Two of these strips hold the patch cords in a 1U rack channel, the lower one turned over. Datum: the back panel's front face and the unit's mid-height; "out" means away from mid-height.

- Panel: 3 mm steel plus 0.07 mm powder a face. Its edge is 19 mm out over ±210 mm.
- Ten open notches at 44.45 mm pitch, centred, 14 mm wide (middle two 13), floors 9.7 mm out: one finger at each.
- Four windows, 12.5 x 7.5 mm, at ±88.9 and ±177.8 mm, centred 9.25 mm out.
- Cover axis: 143.5 mm in front, 13 mm out. Clips 22 mm wide, midway between fingers, grip 4.4 mm round bars and need 34.5 mm between fingers. A sprung lip travels down behind the bar as the cover opens 125 degrees; the cover must stay there.
- Cords of 5.5 to 8 mm push in and stay in.
- Load: 10 N at any tip.
- Room: 22.2 mm out, 450 mm long.
- V-0; 60,000 a year.

One V-0 PC-ABS moulding carries all ten fingers. The mould opens across them, so each is a trough open outwards, with 2.2 mm walls and a cable side rounded to 3.6 mm. The outer face slopes in beyond 100 mm, because the tip sinks most.

Bars across the tips carry the clips. Their 4.5 mm gaps keep a 5.5 mm cord in, and an 8 mm one springs each finger 1.75 mm aside. A cam on the back of each bar holds the cover open.

10 N at a tip is 1,435 N·mm at the panel. A hollow key through each notch ties the root to a braced leg behind the sheet, and ribs on both faces take the couple. The rear ribs are sharp and crush by 0.18 mm, which removes play.

Four tongues, 1.1 mm thick and 9.6 mm long, snap into the windows. Passing the coated sheet bends them 0.84 mm: 1.5 × 1.1 × 0.84 / 9.6² = 1.5% strain at most. Their sloping ends wedge tight.

The model, in build123d:

```python
"""Finger strip."""

from build123d import *

COAT = 0.07  # powder, on each face
DRAFT = 1
LAP = 1  # how far one feature runs into the next
WIDTH, HEIGHT = 482.6, 43.5  # EIA-310, 19 inch, 1U: 43.65 at most over the powder
PANEL_T = 3  # a full channel of cords twists the middle by 0.7 degrees
EDGE_Z = 19
WINDOW_H = 7.5
WINDOW_Z = 9.25
KEYWAY_Z = 9.7
COUNT, PITCH, WALL = 10, 44.45, 2.2
FINGER_X = [(i - (COUNT - 1) / 2) * PITCH for i in range(COUNT)]
TOP_Z, ROOT_Z, KNEE_Y, KNEE_Z, KNEE_R = 21, 5.5, -100, 10, 100
ROOT_W, TIP_W, FLARE_W, FLARE_Y, FLARE_R = 11, 8.5, 19, -6.5, 4
RIM_R, BELLY_R = 2, 3.6
ROOT_FILLET = 0.8  # at the ears and in the spine's pockets
TROUGH_Y, RIB_Y, RIB_T = -3, -20, 1.5
PIVOT_Y, PIVOT_Z, TIP_TOP, TIP_BOTTOM = -143.5, 13, 15.7, 8  # the finger's tip
EAR_D, EAR_GAP, EAR_R = 4.4, 4.5, 1  # ears that carry the cover; a patch cord has to spread them to pass
CAM_START, CAM_Y, CAM_R = 45, 2.3, 1.1  # a cam on each ear holds the cover open
SPINE_FRONT, SPINE_BACK, SPINE_TOP, SPINE_R = -7.2, -0.3, 20, 1.5
SKIRT_Z, FOOT_Z = 5, 1  # where the spine's front and back walls end
LATCH_X, LATCH_NOTCH = [n * PITCH for n in (-4, -2, 2, 4)], (18, 14.5)  # width, height
NOTCH_X, SMALL_NOTCH = [n * PITCH for n in (-3, 3)], (7, 8.5)
HOOK_W, HOOK_CREST_Y, HOOK_FALL = 12, 1.5, 1.2
LEG_W, LEG_Y, LEG_T = 18, PANEL_T + 0.35, 3  # the hook's leg behind the panel
BRACE_T, BRACE_X, BRACE_BACK = 2.6, 4.4, 7.7  # three braces on each leg
KEY_Z, KEY_R, KEY_FILLET = KEYWAY_Z + 1, 1.8, 1.6  # a hollow key, as wide as the finger, ties the leg to its root
FOOT_SEAT, TOP_SEAT = (2.2, 3.5), (7.8, 14.5)  # ribs under the key and beside it: how far from its middle, where they start
SEAT_W, SEAT_LEAD, CRUSH = 1.6, 2, 0.18  # flat ribs in front; sharp ones behind, which the coated panel crushes
OPENING_W, TONGUE_W = 16, 10
TONGUE_Z, TONGUE_T, LATCH_BITE, LATCH_WEDGE = 3, 1.1, 0.7, 0.3  # the tongue's sloping end takes up all play
TONGUE_FOOT = (LEG_Y + 0.3, TONGUE_Z - LAP)
TONGUE_NOSE = (PANEL_T - LATCH_BITE, WINDOW_Z + WINDOW_H / 2 - LATCH_WEDGE - COAT)


def above(root_z, knee_z, tip_z, half_width=PITCH):
    """All that lies above a line along a finger, given by its heights at root, knee and tip."""
    back = (PITCH, root_z + (root_z - knee_z) * PITCH / -KNEE_Y)
    front = (PIVOT_Y - PITCH, tip_z + (tip_z - knee_z) * PITCH / (KNEE_Y - PIVOT_Y))
    with BuildPart() as room:
        with BuildSketch(Plane.YZ) as side:
            Polygon(front, (KNEE_Y, knee_z), back, (back[0], 2 * HEIGHT), (front[0], 2 * HEIGHT), align=None)
            fillet(side.vertices().sort_by_distance((KNEE_Y, knee_z))[0], KNEE_R)
        extrude(amount=half_width, both=True)
    return room.part


def long_edges(builder, up):
    """The edges where a finger's top (up = 1) or underside (up = -1) meets its sides and nose."""
    level = [f for f in builder.faces() if f.normal_at().Z * up > 0.9]
    return [e for f in level for e in f.edges() if abs(e.tangent_at(0.5).X) < 0.99 or e.center().Y < PIVOT_Y]


def drafted(places, width, y0, y1, z0, z1, end_r=0):
    """Blocks, one at each place along x, that narrow from z0 to z1; end_r rounds their edges at z1."""
    with BuildPart() as block:
        with BuildSketch(Plane.XY.offset(z0)):
            with Locations((0, (y0 + y1) / 2)):
                Rectangle(width, y1 - y0)
        extrude(amount=z1 - z0)
        draft(block.faces().filter_by(Axis.Z, reverse=True), Plane(origin=(0, 0, z0), z_dir=(0, 0, z1 - z0)), DRAFT)
        if end_r:
            fillet(block.edges().group_by(Axis.Z)[-1 if z1 > z0 else 0], end_r)
    with BuildPart() as blocks:
        with Locations([(x, 0) for x in places]):
            add(block.part)
    return blocks.part


def finger_trough(wall=WALL):
    """The hollow of a finger."""
    root, tip = ROOT_W / 2 - wall, TIP_W / 2 - wall
    with BuildPart() as trough:
        with BuildSketch(Plane.XY.offset(TOP_Z + LAP)):
            with BuildLine():
                Polyline((tip, PIVOT_Y), (root, TROUGH_Y), (-root, TROUGH_Y), (-tip, PIVOT_Y))
                TangentArc((-tip, PIVOT_Y), (tip, PIVOT_Y), tangent=(root - tip, PIVOT_Y - TROUGH_Y))
            make_face()
        extrude(amount=-TOP_Z, taper=DRAFT)
        add(above(ROOT_Z + wall, KNEE_Z + wall, TIP_BOTTOM + wall), mode=Mode.INTERSECT)
        fillet(long_edges(trough, -1), BELLY_R - wall)
    return trough.part


def finger_ears():
    """The bar across a finger's tip. Its back is a cam that lifts the clip's lip gently and drops it steeply."""
    with BuildPart() as ears:
        with BuildSketch(Plane.YZ.shift_origin((0, PIVOT_Y, PIVOT_Z))) as section:
            with BuildLine():
                journal, corner = CenterArc((0, 0), EAR_D / 2, -90, CAM_START - 270), (CAM_Y, -EAR_D / 2)
                TangentArc(journal @ 1, corner, tangent=journal % 1)
                Line(corner, journal @ 0)
            make_face()
            fillet(section.vertices().sort_by_distance(corner)[0], CAM_R)
        extrude(amount=(PITCH - EAR_GAP) / 2, both=True)
        fillet(ears.faces().filter_by(Axis.X).edges(), EAR_R)
    return ears.part


def finger_body():
    """A finger before it is hollowed: flared at the root, level to the knee, falling to the tip."""
    root, tip, flare = ROOT_W / 2, TIP_W / 2, FLARE_W / 2
    neck, shoulder = FLARE_Y - (flare - root) / 2, FLARE_Y + (flare - root) / 2
    half = [(tip, PIVOT_Y), (root, neck), (flare, shoulder), (flare, -LAP)]
    with BuildPart() as finger:
        with BuildSketch(Plane.XY.offset(TOP_Z + LAP)) as plan:
            with BuildLine():
                Polyline(*half, *[(-x, y) for x, y in half[::-1]])
                TangentArc((-tip, PIVOT_Y), (tip, PIVOT_Y), tangent=(root - tip, PIVOT_Y - neck))
            make_face()
            fillet(plan.vertices().filter_by_position(Axis.Y, neck, shoulder), FLARE_R)
        extrude(amount=-TOP_Z, taper=DRAFT)
        add(above(ROOT_Z, KNEE_Z, TIP_BOTTOM), mode=Mode.INTERSECT)
        add(above(TOP_Z, TOP_Z, TIP_TOP), mode=Mode.SUBTRACT)
        fillet(long_edges(finger, -1), BELLY_R)
        fillet(long_edges(finger, 1), RIM_R)
        add(finger_ears())
        fillet([e for e in finger.edges(Select.NEW) if abs(e.center().X) < root], ROOT_FILLET)
    return finger.part


def seats(aside, start):
    """Two pairs of ribs that grip the panel between them, and start with a lead-in."""
    crest, full = PANEL_T + 2 * COAT - CRUSH, start + SEAT_LEAD
    with BuildPart() as ribs:
        add(drafted([-aside, aside], SEAT_W, SPINE_BACK - LAP, LAP, EDGE_Z, start))
        with BuildSketch(Plane.XY.offset(start)):
            with Locations((-aside, crest + LAP), (aside, crest + LAP)):
                RegularPolygon(LAP, 4)
        extrude(amount=EDGE_Z - start)
        with BuildSketch(Plane.YZ):
            Polygon((-LAP, start), (crest + LAP, start), (crest, full), (2 * LAP, TOP_Z), (0, TOP_Z), (0, full), align=None)
        extrude(amount=LEG_W, both=True, mode=Mode.SUBTRACT)
    return ribs.part


def hook():
    """What holds a finger to the panel: a key through the notch, a braced leg behind it, and seats."""
    with BuildPart() as part:
        add(drafted([0], LEG_W, SPINE_BACK - WALL / 2 - LAP / 2, SPINE_BACK, SPINE_TOP, FOOT_Z))
        add(drafted([0], LEG_W, LEG_Y, LEG_Y + LEG_T, EDGE_Z, FOOT_Z))
        with BuildSketch(Plane.XZ.offset(LAP)) as key:
            with Locations((0, EDGE_Z)):
                Trapezoid(ROOT_W, EDGE_Z - KEY_Z, 90 - DRAFT, rotation=180, align=(Align.CENTER, Align.MIN))
            fillet(key.vertices().group_by(Axis.Y)[0], KEY_R)
        extrude(amount=-LEG_Y - 2 * LAP)
        fillet([e for e in part.edges(Select.NEW) if e.center().Z < EDGE_Z - LAP], KEY_FILLET)
        add(drafted([-BRACE_X, 0, BRACE_X], BRACE_T, LEG_Y + LAP, BRACE_BACK, EDGE_Z, TONGUE_Z))
        add([seats(*FOOT_SEAT), seats(*TOP_SEAT)])
    return part.part


def key_hollows(wall=WALL):
    """A pocket from above in each key."""
    return drafted(FINGER_X, ROOT_W - 2 * wall, wall - WALL, LEG_Y + WALL - wall, TOP_Z + LAP, KEY_Z + wall, ROOT_FILLET)


def latch_opening(front=-LAP):
    """The gap in a saddle, through which the mould reaches the latch."""
    return drafted([0], OPENING_W, front, 2 * BRACE_BACK, TOP_Z + LAP, TONGUE_Z)


def hook_roofs():
    """The hooks' tops. The two hooks beside a latch are one saddle, which carries it."""
    back = LEG_Y + LEG_T
    with BuildPart() as roofs:
        for places, width in ((LATCH_X, PITCH + HOOK_W), ((-PITCH / 2, PITCH / 2), HOOK_W)):
            add(drafted(places, width, SPINE_BACK - LAP, back, EDGE_Z, TOP_Z))
        with BuildSketch(Plane.YZ):
            Polygon((HOOK_CREST_Y, TOP_Z), (back, TOP_Z - HOOK_FALL), (back, TOP_Z), align=None)
        extrude(amount=WIDTH / 2, both=True, mode=Mode.SUBTRACT)
        add(drafted(LATCH_X, PITCH - ROOT_W, LEG_Y, back, EDGE_Z, FOOT_Z))
        opening = latch_opening(SPINE_FRONT)
        with Locations([(x, 0) for x in LATCH_X]):
            add(opening, mode=Mode.SUBTRACT)
    return roofs.part


def latch_tongue():
    """It rises from the saddle's foot and leans forward into the panel's window."""
    (foot_y, foot_z), (nose_y, nose_z) = TONGUE_FOOT, TONGUE_NOSE
    with BuildPart() as tongue:
        with BuildSketch(Plane.YZ):
            Polygon(TONGUE_NOSE, TONGUE_FOOT, (foot_y + TONGUE_T, foot_z), (nose_y + TONGUE_T, nose_z + LATCH_WEDGE), align=None)
        extrude(amount=TONGUE_W / 2, both=True)
        add(drafted([0], TONGUE_W, 0, BRACE_BACK, FOOT_Z, TOP_Z), mode=Mode.INTERSECT)
    return tongue.part


length, pocket = COUNT * PITCH, (SPINE_FRONT + WALL, SPINE_BACK - WALL, 0, SPINE_TOP - WALL, ROOT_FILLET)
end_pocket = (PITCH - ROOT_W) / 2 - WALL
end_x = (length - end_pocket) / 2 - WALL
with BuildPart() as strip:
    # the spine, with its front wall cut short
    add(drafted([0], length, SPINE_FRONT, SPINE_BACK, SPINE_TOP, FOOT_Z))
    fillet(strip.edges().group_by(Axis.Z)[-1].sort_by(Axis.Y)[:-1], SPINE_R)
    add(drafted([0], WIDTH, 2 * SPINE_FRONT, SPINE_BACK - WALL, 0, SKIRT_Z), mode=Mode.SUBTRACT)
    # the fingers, each a trough with a cross rib
    finger, trough = finger_body(), finger_trough()
    with Locations([(x, 0) for x in FINGER_X]):
        add(finger)
        add(trough, mode=Mode.SUBTRACT)
    add(drafted(FINGER_X, ROOT_W - 2 * WALL + LAP, RIB_Y - RIB_T / 2, RIB_Y + RIB_T / 2, ROOT_Z + WALL, SPINE_TOP))
    # pockets hollow the spine between the fingers and at its ends
    add(drafted([x + PITCH / 2 for x in FINGER_X[:-1]], PITCH - ROOT_W, *pocket), mode=Mode.SUBTRACT)
    add(drafted([-end_x, end_x], end_pocket, *pocket), mode=Mode.SUBTRACT)
    for places, (width, height) in ((LATCH_X, LATCH_NOTCH), (NOTCH_X, SMALL_NOTCH)):
        with BuildSketch(Plane.XZ) as cut_outs:
            with Locations([(x, 0) for x in places]):
                Trapezoid(width, height, 90 - 2 * DRAFT, align=(Align.CENTER, Align.MIN))
            fillet(cut_outs.vertices().group_by(Axis.Y)[-1], WALL)
        extrude(amount=LAP - SPINE_FRONT, mode=Mode.SUBTRACT)
    # hooks and latches
    with Locations([(x, 0) for x in FINGER_X]):
        add(hook())
    add(hook_roofs())
    add(key_hollows(), mode=Mode.SUBTRACT)
    opening, tongue = latch_opening(), latch_tongue()
    with Locations([(x, 0) for x in LATCH_X]):
        add(opening, mode=Mode.SUBTRACT)
        add(tongue)

result = strip.part
```
